- Stands a short mast with a satellite receiver and compass on a drone's top plate. The compass must keep its heading, also after the mast has been taken off and refitted.
- Datum: the plate's upper face, on the mast's axis.
- Plate: 2 mm aluminium, 6.5 mm hole, with a notch 2.1 mm wide running out to a dowel position 5 mm from the axis. A nut can be reached from below.
- Mast: aluminium tube, 6 mm outside, its lower end 4 mm above the plate. A small countersink in its side, 12 mm above the plate and 90 degrees round from the notch, marks its heading.
- Load: mast and receiver weigh under 60 g; a landing shock presses down with about 15 N.
- No magnetic material in the foot itself. 100 a year.

Heading has to pass from plate to mast without relying on friction alone, so both joints are keyed. The foot is turned from 6061, which doesn't disturb a compass, and the set screw's thread and the dowel's hole are cut afterwards in one jig.

- Below, an M6 stud 10 mm long goes through the plate to a nut. A hole for a 2 mm dowel, 3 mm deep and 5 mm off the axis, puts the dowel in the notch. The 0.1 mm of play there and the stud's 0.5 mm in the plate's hole let the foot shift 0.05 + 0.25 mm at 5 mm, which is about 3.4 degrees either way. Within that only the tight nut holds the heading, so the compass is aligned with the craft after the nut is tightened, and again whenever the foot itself has been loosened. Taking off the mast alone doesn't change it.
- Above, a 6.1 mm bore, 14 mm deep, supports the mast and ends 4 mm over the plate, where the tube stands.
- An M3 thread at 12 mm takes a cone-point screw, which finds the mast's countersink and so restores the heading at every refit.
- The base is 14 mm across, to cover the hole and the dowel.

CAD program (CadQuery, mm):

```python
"""Mast foot."""

import cadquery as cq

BODY_H = 45
BODY_Z = 396
DECK_Z = BODY_Z + BODY_H
MAST_D = 6
MAST_Z = 445
FOOT_BASE_D, FOOT_BASE_H, FOOT_D, FOOT_H, FOOT_STUD, FOOT_SCREW_Z = 14, 3, 12, 18, 10, 12
DOWEL_D = 2
FOOT_DOWEL_X = 5
FOOT_DOWEL_SEAT = 3


def turned(points):
    """A turned piece, from (diameter, z) corners."""
    return (
        cq.Workplane("XZ")
        .polyline([(d / 2, z) for d, z in points])
        .close()
        .revolve(360, (0, 0, 0), (0, 1, 0))
    )


FOOT_PROFILE = [(4.8, -FOOT_STUD), (6, 0.6 - FOOT_STUD), (6, -1.8), (4.7, -1.8), (4.7, 0), (FOOT_BASE_D, 0), (FOOT_BASE_D, FOOT_BASE_H), (FOOT_D, FOOT_BASE_H + 1), (FOOT_D, FOOT_H - 1), (FOOT_D - 2, FOOT_H)]

mast_hole = (
    cq.Workplane("XY", origin=(0, 0, FOOT_H))
    .circle((MAST_D + 0.1) / 2)
    .extrude(-(FOOT_H + DECK_Z - MAST_Z))
)
screw_hole = cq.Workplane("XZ", origin=(0, 0, FOOT_SCREW_Z)).circle(3 / 2).extrude(-FOOT_D / 2)
dowel_hole = cq.Workplane("XY", origin=(FOOT_DOWEL_X, 0, 0)).circle(DOWEL_D / 2).extrude(FOOT_DOWEL_SEAT)

foot = (
    turned([(0, -FOOT_STUD), *FOOT_PROFILE, (0, FOOT_H)])
    .cut(mast_hole)
    .cut(screw_hole)
    .cut(dowel_hole)
)

result = foot
```
